A robot's base reducer is driven through this pulley, which bolts to the lower end of the reducer's hollow input shaft. That end is 54 mm across with a 36 mm bore and six M4 threads on a 45 mm circle. Measured down from its face, the middle of a 9 mm wide, 5 mm pitch round-tooth belt lies at 30.5 mm, a casting with an 80 mm bore ends at 5 mm, and a fixed plate begins at 40 mm; two M3 screw heads on it, 24.5 mm from the axis, stand up to 37 mm. The belt comes from a flanged 25-tooth pulley, the ratio is 1.6 to 1, and the belt must slip on from below with the pulley in place. A 33.6 mm tube passes through the middle. Peaks are 6 N m, at up to 3,800 rpm, in a dry closed housing; 3,000 are needed a year.

The ratio gives 25 × 1.6 = 40 teeth, 62.5 mm over the tips. The belt runs well below the shaft's end, so the pulley becomes a cup: the toothed rim is at the bottom, and a 6 mm web bolts to the shaft near the top. The six screws go in through the open cup.

It is turned from 6061-T6 and the teeth are then milled, since stock pulleys do not come as cups. The wall is 1.9 mm above the teeth and 2.1 mm under the tooth gaps. At 6 N m the shear in the thinner wall is 6,000 / (2π × 28² × 1.9) = 0.6 N/mm².

A 2 mm deep socket above the web centres the pulley on the shaft's 54 mm end. The web's 36 mm bore clears the tube. There are no flanges, so the belt slides on from below, and the motor pulley's flanges guide it. The rim is 11 mm wide for the 9 mm belt.

The part in CadQuery (millimetres):

```python
"""J1 pulley, the right way up: z = 0 is its open lower end, and the shaft's end face lies at z = 36."""

import math
import cadquery as cq

CLEAR = {2.5: 2.9, 3: 3.4, 4: 4.5, 5: 5.5, 6: 6.6, 8: 9, 10: 11}
TOOTH = {3: (0.4, 0.8, 2, 1.3), 5: (0.6, 1.1, 3, 2.1)}  # by pitch: pitch line to land, to the back, groove width and depth

# Round-tooth belt stage
pitch, belt_width, driven = 5, 9, 40

# The pulley on a hollow input shaft: the shaft's end and its screws, and the pulley's length up to that end
shaft = 36
shaft_end, circle, screw, screws = 54, 45, 4, 6
length, web = 36, 6

land, _, width, depth = TOOTH[pitch]
tip = round(driven * pitch / (2 * math.pi) - land, 2)
face, top = belt_width + 2, length + 2
hub, end, bore = round(tip - depth - 0.2, 1), shaft_end / 2, shaft / 2

outside = [(tip - 0.3, 0), (tip, 0.3), (tip, face), (hub, face), (hub, top)]
inside = [
    (end + 0.3, top),
    (end, top - 0.3),
    (end, length),
    (bore, length),
    (bore, length - web),
    (end, length - web),
    (end, 0),
]

pulley = cq.Workplane("XZ").polyline(outside + inside).close().revolve(360, (0, 0, 0), (0, 1, 0))

# The tooth gaps of a pulley, one of them on +X
grooves = (
    cq.Workplane("XY")
    .polarArray(tip - depth + width, 0, 360, driven)
    .slot2D(2 * width, width)
    .extrude(face)
)

holes = (
    cq.Workplane("XY", origin=(0, 0, length))
    .polarArray(circle / 2, 0, 360, screws)
    .circle(CLEAR[screw] / 2)
    .extrude(-(web + 2))
)

result = pulley.cut(grooves).cut(holes)
```
